- Right-hand support of a robot's bowing waist, indoors. Quantity: 2 a year.
- Datum: x forward, z up from the floor. The inner face lies on a ground pad of a steel column that ends at z 650.
- Column: six M6 threads at x −2 and 62, z 565, 600 and 635; 6 mm dowels at (−2, 582) and (62, 618).
- The waist axis is at (30, 865). A 6805 bearing (37 outside, 7 wide) sits there on the torso's stub and carries up to 360 N. Its place along the axis varies with the column's width.
- Two 16 mm dowels on the stub, 33 mm from the axis and opposite each other, reach 11 mm outward past the inner face, the last 1.6 mm chamfered. The torso turns through 113° and must be stopped 4° past either end, at 400 N m. At mid-range the dowels stand above and below the axis.
- Hip cover: M3 at (−32, 826) and (−32, 894), and in the back edge at z 894.
- A cable clip needs M4 at (48, 684).

The waist stop and the bearing have to share one plate, so their holes are milled together in 12.7 mm 6061.

The bearing's bore is 37.04 mm and goes straight through. The 7 mm ring can settle up to 2.85 mm to either side before it is bonded, so the column's width doesn't load it sideways.

Two arc slots, 16.6 mm wide and sweeping 120°, are the stop. Their ends let a 16 mm dowel run on by 0.3 mm, or 0.5°, so the torso turns through 121°: 113° of travel and 4° at each end. With a sweep of 121° it would stop 4.5° past its range. Both dowels land together, with 400 / 0.066 = 6.1 kN each. On 16 × 9.4 mm, without the dowel's chamfer, that is 40 MPa. Between the slots, webs of about 16 mm hold the bearing's ring.

The foot has clearance holes for the M6 screws and slip-fit holes for the dowels. Two windows take weight out of the leg, and the bridge between them carries the clip.

The model, in CadQuery:

```python
"""Yoke plate right. x and z are the brief's; y runs to the robot's left from its middle, and the inner face lies at y = -88.4."""

import math
import cadquery as cq

WAIST_X, WAIST_Z = 30, 865
LIMITS = {"waist": (-10, 103), "neck yaw": (-55, 55), "neck pitch": (-25, 65), "neck roll": (-40, 40),
          "shoulder pitch": (-50, 170), "shoulder roll": (-10, 110), "upper twist": (-90, 90), "elbow": (0, 130),
          "forearm twist": (-120, 120), "wrist pitch": (-70, 70), "wrist yaw": (-45, 45), "root": (-20, 90), "tip": (0, 90)}
PITCH = {2: 0.4, 3: 0.5, 4: 0.7, 5: 0.8, 6: 1.0, 8: 1.25}
CORE = {2: 1.6, 3: 2.5, 4: 3.3, 5: 4.2, 6: 5.0, 8: 6.8}
CLEAR = {2: 2.4, 3: 3.4, 4: 4.5, 5: 5.5, 6: 6.6, 8: 9.0}
DEEP = {2: 5, 3: 7, 4: 9, 5: 11, 6: 13, 8: 17}     # thread in a blind hole
LEAD_IN = 0.4
PLAY = 0.04
PIN_6 = (6, 16)
PIN_16 = (16, 35)
PIN_PLAY = 0.03


def oblong(u0, u1, v0, v1, r=0):
    return [(u0, v0, r), (u1, v0, r), (u1, v1, r), (u0, v1, r)]


def outline(plane, corners):
    """A closed wire on plane from corners (u, v, radius)."""
    points = [cq.Vector(u, v) for u, v, r in corners]
    bends = []
    for k, (point, (u, v, r)) in enumerate(zip(points, corners)):
        come = (point - points[k - 1]).normalized()
        go = (points[(k + 1) % len(points)] - point).normalized()
        turn = come.getAngle(go)
        run = r * math.tan(turn / 2)
        crown = point + (go - come).normalized() * (r / math.cos(turn / 2) - r)
        bends.append([(p.x, p.y) for p in (point - come * run, crown, point + go * run)])
    wire = plane.moveTo(*bends[0][2])
    for start, crown, end in bends[1:] + bends[:1]:
        wire = wire.lineTo(*start).threePointArc(crown, end)
    return wire.close()


def tap(plane, size):
    """A blind thread at its major diameter, with the core hole three pitches deeper. The plane looks into the material."""
    thread = plane.circle(size / 2).extrude(DEEP[size])
    core = plane.circle(CORE[size] / 2).extrude(DEEP[size] + 3 * PITCH[size])
    return thread.union(core)


def polar(r, angle):
    """A point around the waist axis, in x and z."""
    return (WAIST_X + r * math.cos(math.radians(angle)), WAIST_Z + r * math.sin(math.radians(angle)))


BEARINGS = {"6801": (12, 21, 5, 14.9), "6802": (15, 24, 5, 17.9), "6803": (17, 26, 5, 19.9), "6805": (25, 37, 7, 28.8)}
CLIP_ARM = 18
COLUMN_Y = 177.8
YOKE_BOLTS = [(WAIST_X + x, z) for x in (-32, 32) for z in (565, 600, 635)]
YOKE_PINS = [(WAIST_X - 32, 582), (WAIST_X + 32, 618)]
YOKE_Y = COLUMN_Y / 2 - 0.5
YOKE_T, YOKE_R = 12.7, 64
WAIST_DOG_R = 33
WAIST_DOG_W = 16.6
OVERRUN = 4
HIP_POSTS = [(-32, 826), (-32, 894)]
YOKE_BACK = -44
CLIP_SEAT = (WAIST_X + CLIP_ARM, 684)


def yoke_blank(inner):
    left, right = WAIST_X - 44, WAIST_X + 44
    corners = [(left, 550, 8), (left, 780, 30), (YOKE_BACK, 812, 10), (YOKE_BACK, 906, 10), (WAIST_X - 28, WAIST_Z + YOKE_R, 30), (WAIST_X + YOKE_R, WAIST_Z + YOKE_R, YOKE_R),
               (WAIST_X + YOKE_R, 836, 30), (right - 9, 808, 12), (right, 750, 30), (right, 550, 8)]
    yoke = (
        outline(inner, corners).extrude(YOKE_T)
        .cut(outline(inner, oblong(WAIST_X - 18, WAIST_X + 18, 568, 672, 12)).extrude(YOKE_T))
        .cut(inner.pushPoints(YOKE_BOLTS).circle(CLEAR[6] / 2).extrude(YOKE_T))
        .cut(inner.pushPoints(YOKE_PINS).circle((PIN_6[0] + PIN_PLAY) / 2).extrude(YOKE_T))
    )
    for x, z in HIP_POSTS:
        yoke = yoke.cut(tap(cq.Workplane("ZX", origin=(x, -YOKE_Y - YOKE_T, z)), 3))
    back = cq.Workplane("YZ", origin=(YOKE_BACK, -YOKE_Y - YOKE_T / 2, HIP_POSTS[1][1]))
    return yoke.cut(tap(back, 3))


def make_yoke_plate_right():
    # u = x, v = z; looks along -y
    inner = cq.Workplane("XZ", origin=(0, -YOKE_Y, 0))
    yoke = yoke_blank(inner)

    # bearing bore with its lead-in
    yoke = yoke.cut(inner.moveTo(WAIST_X, WAIST_Z).circle((BEARINGS["6805"][1] + PLAY) / 2).extrude(YOKE_T))
    yoke = (
        yoke.faces(">Y")
        .edges(cq.selectors.NearestToPointSelector((WAIST_X, -YOKE_Y, WAIST_Z)))
        .chamfer(LEAD_IN)
    )
    yoke = yoke.cut(inner.moveTo(*CLIP_SEAT).circle(4 / 2).extrude(YOKE_T))

    run_on = math.degrees((WAIST_DOG_W - PIN_16[0]) / 2 / WAIST_DOG_R)      # a dowel's way past the arc's end, in the wider slot
    sweep_angle = LIMITS["waist"][1] - LIMITS["waist"][0] + 2 * (OVERRUN - run_on)
    r_in, r_out = WAIST_DOG_R - WAIST_DOG_W / 2, WAIST_DOG_R + WAIST_DOG_W / 2
    for middle in (90, 270):
        first, last = middle - sweep_angle / 2, middle + sweep_angle / 2
        slot = (
            inner.moveTo(*polar(r_out, first))
            .threePointArc(polar(r_out, middle), polar(r_out, last))
            .tangentArcPoint(polar(r_in, last), relative=False)
            .threePointArc(polar(r_in, middle), polar(r_in, first))
            .tangentArcPoint(polar(r_out, first), relative=False)
            .close()
            .extrude(YOKE_T)
        )
        yoke = yoke.cut(slot)

    return yoke.cut(outline(inner, oblong(WAIST_X - 24, WAIST_X + 24, 696, 810, 14)).extrude(YOKE_T))


result = make_yoke_plate_right()
```
